Design the surround of the power button in the wall of a prosthetic socket. Heights are from the plane that touches the socket's outer skin at the button's middle, inward negative; across the button the skin is round, with a radius of about 36 mm. The wall has an oval window of 27.5 x 15.5 mm and a flat inner seat at -3.5 mm. Two M2 x 6 screws come in from outside, 16.5 mm to each side of the middle, with their heads seated at -0.6 mm.

A rubber key must be trapped but free to bend: its crown is 23.8 x 12.2 mm and ends at -0.2 mm, its flange 25.8 x 14.2 mm from -10 to -4.5 mm. Behind it, at -10 mm, a 1.2 mm circuit board is held on the same two centres by M2 x 4 screws from the inside. Loads are a thumb's press and knocks against furniture, in sweat and rain; 400 a year.

The surround does three jobs: it frames the key, traps it and carries the board. I mill it in one piece from 6061-T6 and polish it, since the rim shows and takes the knocks.

The rim is 27 x 15 mm, a loose fit in the window, and its flat top lies at 0.2 mm. The round skin falls away by 7.5² / (2 x 36) = 0.8 mm to the rim's long sides, which so stand 1 mm proud. The key's crown lies 0.4 mm below the rim, safe from a brush. Behind the wall the body widens to 41 x 19 mm, bears on the seat and gives room for the screws.

The key's room is 26 x 14.4 mm and steps down to a mouth of 24 x 12.4 mm at -4.5 mm. That step traps the flange. It does not seal it: flange and room are both 5.5 mm high, so nothing is squeezed, and a body laid dry on its seat would leak too. Rain and sweat would reach the board. At assembly the flange is therefore bedded in a thin bead of neutral-cure silicone sealant, laid in the step's outer corner so that the crown stays free to bend, and the body in another on the seat, outside the screws, whose threads get threadlocker. The screws draw both joints home while the sealant is wet, so the heights stand.

Each M2 thread runs through the 6.5 mm body and takes a screw from both ends. The outer one reaches -6.6 mm and the board's -7.2 mm, so they miss each other by 0.6 mm. All ovals are made of four arcs, which a cutter follows exactly.

CAD program (build123d, mm):

```python
"""Button bezel. The power button's bright rim; behind the wall it carries the power board."""

from build123d import *

BEZEL_RIM, BEZEL_BODY, BEZEL_MOUTH, BEZEL_ROOM, BEZEL_SCREW = (27, 15), (41, 19), (24, 12.4), (26, 14.4), 16.5
BEZEL_TOP = 0.2
BEZEL_SEAT = -3.5  # bedded on the wall in silicone sealant, outside the screws
BEZEL_STEP = -4.5  # the key's flange is bedded here in the same sealant
BEZEL_FOOT = -10
CUT = Mode.SUBTRACT


def turned(steps, at=(0, 0, 0), along=(0, 0, 1)):
    """A solid of revolution through (diameter, distance) pairs."""
    plane = Plane(at, z_dir=along)
    points = [(0, steps[0][1]), *steps, (0, steps[-1][1])]
    points = [p for p, before in zip(points, [None, *points]) if p != before]
    return Solid.revolve(Face(Wire.make_polygon([plane.from_local_coords((d / 2, 0, z)) for d, z in points])), 360, Axis(at, along))


def rod(d, start, end, at=(0, 0, 0), along=(0, 0, 1)):
    return turned([(d, start), (d, end)], at, along)


def arc_oval(size):
    """An oval of four arcs, which a mill follows exactly."""
    a, b = size[0] / 2, size[1] / 2
    small = 0.7 * b
    large = ((a - small) ** 2 + b * b - small * small) / (2 * (b - small))
    x, y, _ = Vector(a - small, 0) + Vector(a - small, large - b).normalized() * small
    corners = [(x, -y), (x, y), (-x, y), (-x, -y)]
    return Face(Wire([Edge.make_three_point_arc(p, mid, q) for p, mid, q in zip(corners, [(a, 0), (0, b), (-a, 0), (0, -b)], corners[1:] + corners[:1])]))


with BuildPart() as part:
    for size, start, end, mode in ((BEZEL_BODY, BEZEL_FOOT, BEZEL_SEAT, Mode.ADD), (BEZEL_RIM, BEZEL_SEAT, BEZEL_TOP, Mode.ADD),
                                   (BEZEL_ROOM, BEZEL_FOOT, BEZEL_STEP, CUT), (BEZEL_MOUTH, BEZEL_STEP, BEZEL_TOP, CUT)):
        with BuildSketch(Plane.XY.offset(start)):
            add(arc_oval(size))
        extrude(amount=end - start, mode=mode)
    add([rod(2, BEZEL_FOOT, BEZEL_SEAT, (s * BEZEL_SCREW, 0, 0)) for s in (-1, 1)], mode=CUT)

result = part.part
```
